Inside the hollow base of a robot, this part holds the clamp from which a moving cable harness starts, and earths the base. The datum is the middle of the clamp's foot: x up, y along the cables, z toward the service hatch.

- Clamp: foot 71 mm in x by 30 mm in y at z = 0, held by two M6 screws at x = ±26 mm. The bundle is 38 mm thick, and its middle lies at z = 29 mm.
- The base's ceiling has a bare, machined pad, facing down at x = 56 mm, with two M8 threads at y = −8 and 36 mm, z = −32 mm.
- Two M6 earth screws beside the clamp, clear of the bundle.
- Clamp and earth screws must be worked from the hatch.
- Free depth below the datum: 85 mm.
- Allow a tug of 200 N from the harness in any direction.
- Damp, dusty air. 1,000 a year.

The pad faces down and the clamp faces the hatch, so the simplest link is an angle: one strip of 6 mm S235, laser cut, with its foot folded back 48 mm under the ceiling. The fold has an inner radius of 8 mm.

The upright leg runs from x = −46 to 56 mm and covers the clamp's foot. It is 76 mm wide, from y = −24 to 52 mm, which leaves room beside the clamp for the earth screws at y = 38 mm, x = ±32 mm. There they miss the 38 mm bundle. All four M6 threads are tapped straight through the 6 mm sheet, six turns each, so nobody has to hold a nut behind it.

A 200 N tug acts at the bundle's middle, 53 mm below the middle of the foot's sheet and 61 mm in front of its screws, so in the worst direction its lever is 81 mm. It bends the foot, across the two 9 mm screw holes, with 16,200 / (58 × 6² / 6) = 47 MPa, a fifth of the yield strength of S235. Zinc plating keeps rust off and still conducts, so the earth path runs through the foot into the bare pad.

The part in OpenSCAD (millimetres):

```openscad
// Base bracket. An angle that hangs from the base's ceiling; x points up.

$fn = 96;
eps = 0.01;

CLEAR = 9;  // for M8
CABLE_HEIGHT = 100;
BASE_PAD_Z = 156;
BASE_BRACKET = 6;
BASE_BRACKET_SPAN = [-24, 52];
BASE_BRACKET_LOW = -46;
BASE_BRACKET_FOOT = 48;
BEND = 8;
CLAMP_SPAN = 52;
CLAMP_SCREW = 6;
EARTH_SCREW = 6;
EARTH_SPAN = 64;
BRACKET_SCREW_SPAN = 44;

top = BASE_PAD_Z - CABLE_HEIGHT;
t = BASE_BRACKET;
width = BASE_BRACKET_SPAN[1] - BASE_BRACKET_SPAN[0];
middle = (BASE_BRACKET_SPAN[0] + BASE_BRACKET_SPAN[1]) / 2;

function arc(centre, r, from, to, steps = $fn / 4) =
    [for (k = [0:steps]) let (a = from + (to - from) * k / steps) centre + r * [cos(a), sin(a)]];

module angle_profile() {
    bend_centre = [top - t - BEND, -t - BEND];
    polygon(concat(
        [[BASE_BRACKET_LOW, 0]],
        arc(bend_centre, BEND + t, 90, 0),
        [[top, -BASE_BRACKET_FOOT], [top - t, -BASE_BRACKET_FOOT]],
        arc(bend_centre, BEND, 0, 90),
        [[BASE_BRACKET_LOW, -t]]
    ));
}

module hole(d) {
    translate([0, 0, -t - eps])
        cylinder(d = d, h = t + 2 * eps);
}

difference() {
    translate([0, BASE_BRACKET_SPAN[1], 0])
        rotate([90, 0, 0])
            linear_extrude(width)
                angle_profile();

    // Clamp screws
    for (side = [-1, 1])
        translate([side * CLAMP_SPAN / 2, 0, 0])
            hole(CLAMP_SCREW);

    // Earth screws
    for (side = [-1, 1])
        translate([side * EARTH_SPAN / 2, BASE_BRACKET_SPAN[1] - 14, 0])
            hole(EARTH_SCREW);

    // Bracket screws
    for (side = [-1, 1])
        translate([top, middle + side * BRACKET_SCREW_SPAN / 2, 16 - BASE_BRACKET_FOOT])
            rotate([0, 90, 0])
                hole(CLEAR);
}
```
